We need a renewable buffer for the end stop of a robot's elbow. It may be ruined by one full-speed blow, provided that it saves the reducer.

- Datum: the joint's axis, and the middle of a fixed steel block on the reducer's flange. The block covers 30 degrees to each side, radius 45.5 to 57.5, and is 8.5 high.
- One buffer backs onto each end of the block. The moving dog must first touch it 80 degrees from the block's middle.
- Walls stand at radius 45 and 58.5; the flange lies below, and the moving arm 9.5 above it.
- The arm's face has a pocket on each side of the dog, into which a crushed buffer can swell: 6 deep, radius 42.5 to 54.5, from 7 to 31 degrees past the dog's end.
- Drive and weight press with 4.2 kN at the pins' radius of 51. This must leave no mark.
- A blow brings 150 J.
- It must stay on the block by itself and be replaceable; up to 8 mm of the block's end may be used for that.

Quantity: 600 a year, the same piece at both ends.

The buffer has to be firm at 4.2 kN and give way above it. An arc of PA6 does both. It fills the block's section, 12 x 8.5 = 102 mm², so the held load is 41 MPa against a yield of about 85 when dry, and about 55 once the nylon has taken up moisture from the air.

A blow then crushes it. It runs from 30 to 80 degrees, about 45 mm long. Dry, yielding starts at 85 x 102 = 8.7 kN and rises as the arc swells. Shortening by a third, 15 mm, takes up at least 8.7 x 15 = 130 J, and with the rise about the 150 J asked. The 30 mm of channel that are left, 13.5 x 9.5 mm, hold 3.8 of the arc's 4.6 cm³; the rest goes into the arm's pocket, which has room for 1.3.

Moist, the arc yields from 55 x 102 = 5.6 kN and takes up only about 100 J over the same 15 mm. For 150 J it needs some 20 mm, and by then channel and pocket are full. So a moist buffer, as drawn, misses the 150 J, and the last of the blow strikes hard. The arm's pocket must become 8 deep, which leaves 6.5 of the wall behind it. It then has room for 1.8 cm³, and after 20 mm the channel leaves 1.4 to go there. A blow test has to confirm that, with moist pieces as well as dry ones.

It is milled from cast nylon plate. A knob of 6 mm on a narrower neck, 0.09 oversize, is pressed along the joint's axis into a keyhole in the block, so no screw lies in the crushed zone. The section is symmetrical top to bottom, so the same piece turned over serves the other end.

The part in FreeCAD (millimetres):

```python
"""Small stop buffer."""

import math
import FreeCAD as App
import Part
from FreeCAD import Vector

RANGE = (-120, 50)
SOFT_PRESS = 0.09
OD, FLANGE, PCD, BODY, HIGH = 115, 9, 102, 90, 21  # the reducer
PILOT = 2.5
DOG, BLOCK = 26, 60  # degrees: the dog's length, the block's
STOP_GAP = 0.5
STOP_OVER = 2
BUFFER_KNOB = (6, 4.5, 1.6)  # it is pressed into a keyhole of the block: diameter, how far in, radius of its neck
COLLAR_GAP = 1
LIP = HIGH - PILOT - COLLAR_GAP  # a motor housing's collar ends here


def polar(r, angle):
    return Vector(r * math.cos(math.radians(angle)), r * math.sin(math.radians(angle)), 0)


def buffer_outline(press=0):
    """From the block's end to where the dog meets it; x runs along the block's end."""
    d, deep, neck = BUFFER_KNOB
    end = 180 - (RANGE[1] - RANGE[0] + DOG) / 2 - STOP_OVER
    span = end - BLOCK / 2

    # Dog, buffers and block lie on one ring, between the reducer's body and the collar.
    inner, outer = BODY / 2 + STOP_GAP, OD / 2

    r = (d + press) / 2
    aside = math.sqrt((r + neck) ** 2 - (deep - neck) ** 2)
    waist = aside * r / (r + neck), deep - (deep - neck) * r / (r + neck)
    middle = (math.pi / 2 - math.atan2(deep - neck, aside)) / 2
    bend = aside - neck * math.cos(middle), neck - neck * math.sin(middle)

    x = PCD / 2
    left, right = Vector(x - aside, 0, 0), Vector(x + aside, 0, 0)
    waist_left, waist_right = Vector(x - waist[0], -waist[1], 0), Vector(x + waist[0], -waist[1], 0)
    edges = [
        Part.LineSegment(polar(inner, 0), left),
        Part.Arc(left, Vector(x - bend[0], -bend[1], 0), waist_left),
        Part.Arc(waist_left, Vector(x, -deep - r, 0), waist_right),
        Part.Arc(waist_right, Vector(x + bend[0], -bend[1], 0), right),
        Part.LineSegment(right, polar(outer, 0)),
        Part.Arc(polar(outer, 0), polar(outer, span / 2), polar(outer, span)),
        Part.LineSegment(polar(outer, span), polar(inner, span)),
        Part.Arc(polar(inner, span), polar(inner, span / 2), polar(inner, 0)),
    ]
    return Part.Face(Part.Wire([e.toShape() for e in edges]))


def make_small_stop_buffer():
    half = (LIP - FLANGE) / 2
    buffer = buffer_outline(SOFT_PRESS).extrude(Vector(0, 0, 2 * half))
    buffer.translate(Vector(0, 0, -half))
    buffer.rotate(Vector(0, 0, 0), Vector(0, 0, 1), BLOCK / 2)
    return buffer


result = make_small_stop_buffer()
Part.show(result)
```
